A laboratory fan unit draws room air in through a foam dust filter on its flat top. We need the cover that holds the foam down and comes off by hand for washing.

Heights count from the case's top, widths are centred on the intake. The foam is 170 mm square and lies from 3 to 8 mm up in a screwed guard. The guard is 174.6 mm square at its foot and 174.9 mm at its top edge, 8 mm up, with 3 mm corner chamfers. Midway along each side is an 18 mm long lip, 5 to 8 mm up and 175.3 mm across, over a recess 173.4 mm across. The rim springs inward 1 mm there.

A 12 mm finger must not pass; 180 m³/h of air must. A hand leans on it with 100 N, which the guard's floor, 3 mm up, can bear. Height limit 30 mm. Air is 5 to 40 °C, wiping is with 70% isopropanol. 2,000 a year.

The cover must stop a 12 mm finger, pass the air and come off without tools. I mould it in ABS, so that bars, skirt and snaps are one piece. Rings 1.3 mm wide leave gaps of 5.9 mm, and 6.6 mm beside the centre disc. Eight pairs of spokes tie them together.

I don't rely on the 2.5 mm face to bear the hand alone. It can sag 5 mm at most before foam and guard stop it. If the centre disc is pushed down that far, a spoke 64.5 mm long sees 6 × 2,200 × 1.25 × 5 / 64.5² = 20 MPa, about half of what ABS bears. If the spoke itself is pushed down that far, midway between disc and frame, it sees up to four times as much: 79 MPa, or 3.6% strain, and nearer the frame more still. ABS yields at about 2%, so the face as drawn can bend for good or crack there. Before it is made, the face must grow upward from 2.5 to 12 mm, with draft on its bars that leaves them 1.3 mm at their thinnest. A pair of the longest spokes, 71 mm, then bears the hand without foam or guard: 50 × 71 / 4 / (1.3 × 12² / 6) = 28 MPa in each, even with ends free to tilt. That makes the cover 20 mm high, within the 30 mm allowed. A load between spokes is to be tested, and so is isopropanol.

The skirt is 8 mm deep inside, so the face rests on the guard's rim and shuts the foam in. Four barbs, 16 mm wide, reach 0.65 mm under the guard's lips. A long ramp below eases them on; a 45° ramp above lets a pull free them.

The model, in build123d:

```python
"""Grille."""

from build123d import *

GRILLE, GRILLE_H, GRILLE_CORNER, GRILLE_TOP, SKIRT, DRAFT = 180, 10.5, 3, 2.5, 2.2, 1
DISC_R, RINGS, RING_PITCH, RIB, SPOKE_GAP, OPENING_R, OPENING = 21, 9, 7.2, 1.3, 5.2, 92, 171
CATCH_Z = 5
CATCH_W = 16
BARB = 0.8


def square(side, corner):
    """A square with chamfered corners."""
    with BuildSketch() as outline:
        Rectangle(side, side)
        chamfer(outline.vertices(), corner)
    return outline.sketch


under = GRILLE_H - GRILLE_TOP
with BuildPart() as retainer:
    extrude(square(GRILLE, GRILLE_CORNER), GRILLE_H, taper=DRAFT)
    extrude(square(GRILLE - 2 * SKIRT, GRILLE_CORNER - 1), under, taper=DRAFT, mode=Mode.SUBTRACT)
    with BuildSketch(Plane.XY.offset(under)):  # openings between the rings and eight pairs of spokes
        Circle(OPENING_R)
        for ring in range(RINGS, 0, -1):
            Circle(DISC_R + ring * RING_PITCH + RIB / 2, mode=Mode.SUBTRACT)
            Circle(DISC_R + ring * RING_PITCH - RIB / 2)
        Circle(DISC_R, mode=Mode.SUBTRACT)
        Rectangle(OPENING, OPENING, mode=Mode.INTERSECT)
        with PolarLocations(SPOKE_GAP / 2, 8):
            Rectangle(RIB, 2 * OPENING_R, mode=Mode.SUBTRACT)
    extrude(amount=GRILLE_TOP, mode=Mode.SUBTRACT)
    for plane in (Plane.XZ, Plane.YZ):  # barbs inside the skirt, ramped both ways
        with BuildSketch(plane):
            with Locations((GRILLE / 2 - SKIRT, CATCH_Z)):
                Polygon((0, -3.2), (0, 0.15), (-BARB, 0.15 - BARB), (-BARB, -1.2), align=None)
            mirror(about=Plane.YZ)
        extrude(amount=CATCH_W / 2, both=True)

result = retainer.part
```
